The rubber-vaned beater of a robot vacuum cleaner needs a stiff core. It spins at 2100 rpm close to the floor and sees 0.05 N·m when it jams; hair and fine dust get everywhere. Along its axis, from the robot's centre plane, the core may run from -77 to 80.5 mm. At the first end a square drive peg, 4 mm across flats and 4.2 long, enters with slight play, and at the other a square plug of 4.23 mm is pressed in 7.5 deep. The rubber sleeve has an 8.8 mm bore and is stretched over the outside, which it must grip. 50,000 are needed a year.

Both ends want the same square hole, so the core can have one section from end to end. That makes it an extrusion: ABS tube cut into 157.5 mm lengths, just under 8 km a year. Moulding it would need a core pin about 4 mm thick and nearly 160 mm long, which would bend.

The outside is 9 mm, 0.2 mm over the sleeve's bore, so the stretched rubber grips it. The square hole is 4.15 mm across flats. That leaves 0.15 mm for the drive peg and 0.08 mm of press on the plug.

The thinnest wall is at the hole's corners: 4.5 − 4.15 × 0.707 = 1.6 mm. The jam torque is small for that. Treated as a round tube with a bore through those corners, it sees 50 / 117 = 0.4 MPa in shear.

The model, in build123d:

```python
"""Beater core."""

import math
from build123d import *

DRAFT = 1.0
ROLLER_XS = (-77, 82.5)
ROLLER_END = (18, 2)
BEATER_CORE_D = 9
PEG = 4
ADD = Mode.ADD
ASIDE = Mode.PRIVATE


def outline(*corners):
    """A polygon; a corner (x, y, r) is rounded."""
    with BuildSketch() as sketch:
        Polygon(*[c[:2] for c in corners], align=None)
        for x, y, r in [c for c in corners if len(c) > 2 and c[2]]:
            fillet(sketch.vertices().sort_by_distance((x, y, 0))[0], r)
    return sketch.sketch


def rect(x0, x1, y0, y1, r=0):
    return outline((x0, y0, r), (x1, y0, r), (x1, y1, r), (x0, y1, r))


def discs(d, points=((0, 0),)):
    with BuildSketch() as sketch:
        with Locations(*[tuple(p[:2]) for p in points]):
            Circle(d / 2)
    return sketch.sketch


def feature(shape, mode):
    if mode != ASIDE:
        add(shape, mode=mode)
    return shape


def pull(sketch, z0, z1, mode=ADD, draft=DRAFT, on=Plane.XY):
    """Extrudes the sketch from height z0 to z1 over the plane, narrowing by the draft."""
    with BuildPart() as prism:
        extrude(sketch, amount=z1 - z0, dir=(0, 0, 1))
    solids = prism.solids()
    if draft:
        solids = [s.draft([f for f in s.faces() if abs(f.normal_at().Z) < 0.5], Plane.XY, math.copysign(1, z1 - z0) * draft) for s in solids]
    return feature(Part([s.moved(on.location * Pos(0, 0, z0)) for s in solids]), mode)


def straight(sketch, z0, z1, mode=ADD, on=Plane.XY):
    return pull(sketch, z0, z1, mode, 0, on)


def diamond(side):
    return rect(-side / 2, side / 2, -side / 2, side / 2).rotate(Axis.Z, 45)


CORE_ZS, CORE_BORE = (ROLLER_XS[0], ROLLER_XS[1] - ROLLER_END[1]), PEG + 0.15


def core_section(d):
    return discs(d) - diamond(CORE_BORE)


with BuildPart() as core:
    straight(core_section(BEATER_CORE_D), *CORE_ZS)

result = core.part
```
